A robot arm needs a foot that joins it to its pad, five a year. All heights are from the pad. The pad has four M8 threads on a 132 mm circle and, 45° from them, two 8 mm pins on a 120 mm circle, standing 8 mm proud. On top, at 99 mm, the first joint's hub enters: 105.9 mm across, 14 mm deep, resting on its end face, and held by six radial M4 countersunk screws 5.7 mm below the rim. A rubber band 12 mm wide covers them, and the joint above is 116 mm across. A power connector with a 12 mm long M12 thread and an 18 mm collar enters the side, about 34 mm up; its leads rise through the middle. The joint can tip the foot with 150 N m. Dust and splashes must stay out.

Nearly everything here is round about one axis, so the foot is turned from thick 6061-T6 tube, which saves boring out a solid billet. It flares from 116 mm at the joint to 149 mm at a 14 mm thick flange.

The four bolts need a straight way down for the key. Their 16 mm seats are milled on a 133 mm circle, half a millimetre outside the bolts' own, so the cutter just clears the 116 mm neck. They leave 5.5 mm of wall to the bore.

The hub's socket is bored to 106 mm and ends on a ledge that carries the hub. Outside it, a 1.5 mm deep seat takes the band over the screw heads. The wall between is 3.5 mm; 150 N m gives about 5 MPa there. The connector's hole stands square to the cone, where the wall is thick enough for its thread. On the bare cone the collar would stand about 0.6 mm off at the sides and let splashes in, so a 20 mm flat is milled round the hole, 0.8 mm deep. Bare faces alone don't keep water out, so those to the pad, the hub and the collar each get a bead of sealant when they are fitted. Under the foot it runs inside the bolts and the pins, on the 2.5 mm of face next to the bore, as their holes would otherwise lead water past it. Pin holes are 8.05 mm and 10 mm deep. Anodising protects the surface.

CAD program (FreeCAD, mm):

```python
"""Arm base. The foot takes four M8 on a 132 circle and two 8 mm pins."""

import math
import FreeCAD as App
import Part
from FreeCAD import Vector

BASE_D, BASE_H, BASE_FOOT, BASE_PCD = 149, 99, 14, 132


class LARGE:
    d = 116
    port_d, port_deep, band, port_screw = 106, 14, 12, 4


BAND_T = 1.5
CLEAR = {2.5: 2.9, 3: 3.4, 4: 4.5, 5: 5.5, 6: 6.6, 8: 9, 10: 11}


def Pos(x, y, z):
    return App.Placement(Vector(x, y, z), App.Rotation())


def Rot(axis, angle):
    return App.Placement(Vector(0, 0, 0), App.Rotation(axis, angle))


X, Y, Z = Vector(1, 0, 0), Vector(0, 1, 0), Vector(0, 0, 1)
FLIP = Rot(X, 180)


def circle_of(pcd, count, z=0, start=0):
    return [Rot(Z, start + 360 * k / count) * Pos(pcd / 2, 0, z) for k in range(count)]


def radial(d, count, z, start=0):
    """Places round a cylinder that look outward."""
    return [place * Rot(Y, 90) for place in circle_of(d, count, z, start)]


def rod(d, z0, z1, at):
    """A cylinder along the z of each place."""
    cylinder = Part.makeCylinder(d / 2, z1 - z0, Vector(0, 0, z0))
    return [cylinder.transformed(place.toMatrix()) for place in at]


def holes(places, d, depth):
    return rod(d, -depth, 0, places)


def countersunk(places, d, depth):
    """Seats for ISO 10642 heads."""
    head = Part.makeCone(d / 2, 1.12 * d + 0.5, 0.62 * d + 0.5, Vector(0, 0, -0.62 * d))
    return holes(places, CLEAR[d], depth) + [head.transformed(place.toMatrix()) for place in places]


def outline(points):
    """A face in XZ of (u, v) or (u, v, corner): a positive corner is a radius, a negative one a chamfer."""
    corners = [Vector(p[0], 0, p[1]) for p in points]
    bends = []
    for i, p in enumerate(points):
        vertex = corners[i]
        corner = p[2] if len(p) == 3 else 0
        if not corner:
            bends.append((vertex, vertex, []))
            continue
        back = (corners[i - 1] - vertex).normalize()
        ahead = (corners[(i + 1) % len(points)] - vertex).normalize()
        half = back.getAngle(ahead) / 2
        length = corner / math.tan(half) if corner > 0 else -corner
        start, end = vertex + back * length, vertex + ahead * length
        if corner > 0:
            middle = vertex + (back + ahead).normalize() * (corner / math.sin(half) - corner)
            edge = Part.Arc(start, middle, end).toShape()
        else:
            edge = Part.LineSegment(start, end).toShape()
        bends.append((start, end, [edge]))
    edges = []
    for i, (start, end, bend) in enumerate(bends):
        following = bends[(i + 1) % len(bends)][0]
        edges += bend + [Part.LineSegment(end, following).toShape()]
    return Part.Face(Part.Wire(edges))


def turned(points):
    """Revolves a half section of (diameter, z) or (diameter, z, corner) about z."""
    return outline([(p[0] / 2, *p[1:]) for p in points]).revolve(Vector(0, 0, 0), Z, 360)


def port_screws(size):
    """Six countersunk screws under the band; z = 0 is the port's face."""
    return radial(size.d - 2 * BAND_T - 0.6, 6, 0.3 - size.band / 2, 30)


def port(size, at):
    """The socket for a hub: bore with lead-in, band seat and screw seats."""
    bore = turned([(0, -size.port_deep), (size.port_d, -size.port_deep), (size.port_d, -0.4), (size.port_d + 0.8, 0), (0, 0)])
    seat = turned([(size.d - 2 * BAND_T, -size.band), (size.d + 6, -size.band), (size.d + 6, 1), (size.d - 2 * BAND_T, 1)])
    sockets = [shape.transformed(at.toMatrix()) for shape in (bore, seat)]
    return sockets + countersunk([at * p for p in port_screws(size)], size.port_screw, 5)


BASE_PORT = Pos(0, 0, BASE_H)
BASE_GLAND = Rot(Z, -20) * Pos(69.2, 0, 34) * Rot(Y, 75)

base = turned([(106, 0, -0.5), (BASE_D, 0, -0.5), (BASE_D, BASE_FOOT, 2), (LARGE.d, 76, 30), (LARGE.d, BASE_H), (98, BASE_H), (98, 70), (106, 50)])
for tool in port(LARGE, BASE_PORT):
    base = base.cut(tool)
base = base.cut(rod(16, BASE_FOOT, BASE_H, circle_of(BASE_PCD + 1, 4, start=45)))
base = base.cut(holes(circle_of(BASE_PCD, 4, BASE_FOOT, 45), CLEAR[8], BASE_FOOT))
base = base.cut(holes([p * FLIP for p in circle_of(BASE_PCD - 12, 2)], 8.05, 10))
base = base.cut(rod(12, -20, 1, [BASE_GLAND]))
base = base.cut(rod(20, -0.8, 1, [BASE_GLAND]))  # flat for the connector's collar

result = base.removeSplitter()
Part.show(result)
```
